At each corner of a robot's deck this link joins a vertical M3 screw, which hangs from the deck, to a level 6 mm latch bolt in the hull wall, and pulls the deck down onto its sponge seal with about 50 N. With the bolt's axis as datum, the closed deck's underside, with its frame, is 66.3 mm above it and the screw reaches 12.3 mm lower; the bolt's tip moves from 4.5 mm short of the screw's axis to 4 mm past it, and must enter without load while the deck still stands 2.3 mm high. A fixed vertical face 3.3 mm outboard of the screw's axis covers the top 18.8 mm, the place is damp after opening, and 48 are needed a year.

The bolt has to go in free and be loaded afterwards, so the link needs a tall eye and a threaded end. Both fit in one flat outline, laser cut from 6 mm 5052, then drilled and tapped.

The eye is 7.6 mm wide and 11 mm high. That leaves 5 mm of height around the 6 mm bolt, more than the deck's 2.3 mm. Once the screw is turned, the bolt settles in the foot of the eye and the link goes taut.

The shank is 8 mm wide and ends 63 mm above the bolt. A gap of 3.3 mm remains under the deck, so the link never bottoms before it pulls. The screw then has 9 mm of thread, in a tapped depth of 12.

Thickness comes from the thread: 6 mm leaves 1.5 mm of metal on each side of M3. It also puts the link's face 0.3 mm from the fixed one, which keeps it from turning with the screw. At 50 N strength decides nothing.

CAD program (CadQuery, mm):

```python
"""Keeper. Hangs slack from its screw while the bolt goes in. The screw then pulls it taut, and is turned only until the deck lies on its ledge, which takes about 50 N."""

import cadquery as cq

DECK_Z = 384
DECK = 2.5
FRAME = 1.2
KEEPER, KEEPER_SHANK, KEEPER_EYE, KEEPER_WALL, KEEPER_TAP = 6, 8, (7.6, 11), 4, (12, 15)  # a draw link at each corner latch
KEEPER_DRAW = 3.3
LATCH_Z = 332
LATCH_BUTTON_Z = -18
LATCH_BOLT_D = 6


def tapped(d, depth, drilled):
    """Blind threads, down from y = 0, with the tap drill's hole below them."""
    core = d - {3: 0.5, 4: 0.7, 5: 0.8}[d]
    return (
        cq.Workplane("XY")
        .polyline([
            (0, 0),
            (d / 2, 0),
            (d / 2, -depth),
            (core / 2, -depth),
            (core / 2, -drilled + 0.3 * core),
            (0, -drilled),
        ])
        .close()
        .revolve(360, (0, 0), (0, 1))
    )


UNDER_FRAME = DECK_Z - DECK - FRAME
KEEPER_TOP = UNDER_FRAME - KEEPER_DRAW - LATCH_Z - LATCH_BUTTON_Z


def keeper_link():
    """The latch's bolt, at the origin, lies in the foot of the eye; y points up."""
    width, length = KEEPER_EYE
    eye = cq.Workplane("XY", origin=(0, (length - LATCH_BOLT_D) / 2, 0))
    return (
        cq.Workplane("XY")
        .rect(KEEPER_SHANK, KEEPER_TOP)
        .extrude(KEEPER)
        .translate((0, KEEPER_TOP / 2, 0))
        .union(eye.slot2D(length + 2 * KEEPER_WALL, width + 2 * KEEPER_WALL, 90).extrude(KEEPER))
        .edges("|Z")
        .filter(lambda e: length / 2 < e.Center().y < KEEPER_TOP - 1 and abs(abs(e.Center().x) - KEEPER_SHANK / 2) < 0.01)
        .fillet(KEEPER_WALL)
        .cut(eye.slot2D(length, width, 90).extrude(KEEPER))
    )


result = keeper_link().cut(tapped(3, *KEEPER_TAP).translate((0, KEEPER_TOP, KEEPER / 2)))
```
